Behind the beam of a gantry runs a cable chain, and its lower run needs something to lie on. One per gantry, 300 a year.

Origin: beam plate's middle, its top edge; x right, y from the rear face backward, mm.

- Beam plate: 12 thick, 101 high, with M3 threads in its top edge at x −100, −10, 80 and 170, y −6. A module in front of it ends level with the top.
- Chain: 51 wide, centred at y 32, its underside 79 below the top edge. It lies from x 100 to 340 at most.
- Its fixed foot has two 4.5 holes at x 81, y 22 and 42, fastened from above.
- Loose cables reach the foot from the left, from x −280.

Chain and cables weigh about 1.5 kg. The beam accelerates at 24 m/s² front to back. Light dust; cables and hands touch the edges.

One sheet can hook over the beam's top edge, go down behind it and carry the chain, so the tray is 1.5 mm DC01, laser-cut and folded three times.

It is 610 mm long, from x −280 to 330; the chain's last 10 mm stand free. The floor is 57 mm wide inside, about 3 mm more than the chain on each side, and a 14 mm lip keeps chain and cables in. Two 4 mm holes take pressed-in studs for the chain's foot.

The tray itself weighs about 1 kg. With the chain, 2.5 × 24 = 60 N acts some 60 mm below the top fold, which is 308 mm long: 3,600 / (308 × 1.5² / 6) = 31 MPa on average. But the chain's 36 N acts at about x 220, 184 mm right of the fold's middle, which puts the 60 N 36 × 184 / 60 = 110 mm off it. The fold's right end then bears up to 1 + 6 × 110 / 308 = 3.1 times as much, 98 MPa, and the weight adds some 20; DC01 may yield from 140. The web stands 1.75 mm off the beam. It moves about 0.6 mm at the fold's middle, but up to 3 mm at the tray's right end and 2 mm the other way at its left end, so either end can strike the beam. Before the tray is fitted, two soft rubber pads, 20 × 20 and 2 mm thick, must be glued to the web's front at x −270 and 320, 63 mm below the top edge. Beyond the top flange, at both ends, the web is cut down to 49 mm below the top edge.

The cut edges are broken before painting, for cables and hands.

The part in OpenSCAD (millimetres):

```openscad
// Tray for the cable chain behind the beam.
//
// Here y counts from the middle of the beam plate's thickness, 6 in front of its rear face, and the plate's top edge lies at z = 169.

$fn = 96;
eps = 0.01;

BRIDGE_Y = 385;
WIDE = 50;
EAR_TOP = 58;
SADDLE_T = 10;
BACK_T = 12;
BEAM_GAP = 1;  // the top flange stops this far behind the beam's front face
BEAM_Z = EAR_TOP + SADDLE_T + BEAM_GAP + WIDE;
BRACKET_STUD = [19, 10];
BRACKET_PAD = 0.5;
SHEET = 1.5;
Y_CHAIN_Y = 423;
Y_TRAY_TOP = 90;
Y_TRAY_X = [-280, 330];
Y_TRAY_FLANGE = [-118, 190];
Y_TRAY_WEB = 120;
Y_TRAY_SCREWS = [-100, -10, 80, 170];
SCREW_CLEAR = 3.4;
STUD_D = 4;

Y_CHAIN_X = 100;
Y_CHAIN_RADIUS = 48;

MID = SHEET / 2;
Y_ARM_TOP = Y_TRAY_TOP + 2 * Y_CHAIN_RADIUS - BRACKET_PAD;
BEAM_TOP = BEAM_Z + WIDE;
Y_TRAY_LINE = [
    [BEAM_GAP - BACK_T / 2, BEAM_TOP + MID],
    [8.5, BEAM_TOP + MID],
    [8.5, Y_TRAY_TOP - MID],
    [67, Y_TRAY_TOP - MID],
    [67, Y_TRAY_TOP + 14]
];

function heading(a, b) = atan2(b[1] - a[1], b[0] - a[0]);
function normal(a) = [-sin(a), cos(a)];

// One face of the sheet, at a distance to the left of its centre line.
function sheet_side(line, r, distance, steps = 24) =
    let (n = len(line) - 1)
    [
        line[0] + distance * normal(heading(line[0], line[1])),
        for (i = [1 : n - 1])
            let (
                a = heading(line[i - 1], line[i]),
                turn = heading(line[i], line[i + 1]) - a,
                s = sign(turn),
                centre = line[i] + s * r * (normal(a) + normal(a + turn)) / (1 + cos(turn))
            )
            for (k = [0 : steps])
                centre + (distance - s * r) * normal(a + turn * k / steps),
        line[n] + distance * normal(heading(line[n - 1], line[n]))
    ];

// Section of sheet along a centre line; the inside radius is one thickness.
module folded(line, thickness) {
    left = sheet_side(line, 1.5 * thickness, thickness / 2);
    right = sheet_side(line, 1.5 * thickness, -thickness / 2);
    polygon(concat(left, [for (i = [len(right) - 1 : -1 : 0]) right[i]]));
}

module block(xs, ys, zs) {
    translate([xs[0], ys[0], zs[0]])
        cube([xs[1] - xs[0], ys[1] - ys[0], zs[1] - zs[0]]);
}

// Hole through a level sheet whose underside lies at z.
module sheet_hole(d, x, y, z) {
    translate([x, y, z - eps])
        cylinder(d = d, h = SHEET + 2 * eps);
}

difference() {
    translate([Y_TRAY_X[0], 0, 0])
        rotate([90, 0, 90])
            linear_extrude(height = Y_TRAY_X[1] - Y_TRAY_X[0])
                folded(Y_TRAY_LINE, SHEET);

    // the web and the top flange are shorter than the tray
    block([Y_TRAY_X[0] - 1, Y_TRAY_FLANGE[0]], [-BACK_T, BACK_T], [Y_TRAY_WEB, Y_ARM_TOP]);
    block([Y_TRAY_FLANGE[1], Y_TRAY_X[1] + 1], [-BACK_T, BACK_T], [Y_TRAY_WEB, Y_ARM_TOP]);

    // screws
    for (x = Y_TRAY_SCREWS)
        sheet_hole(SCREW_CLEAR, x, 0, BEAM_TOP);

    // chain
    for (s = [-1, 1])
        sheet_hole(STUD_D, Y_CHAIN_X - BRACKET_STUD[0],
                   Y_CHAIN_Y - BRIDGE_Y + s * BRACKET_STUD[1], Y_TRAY_TOP - SHEET);
}
```
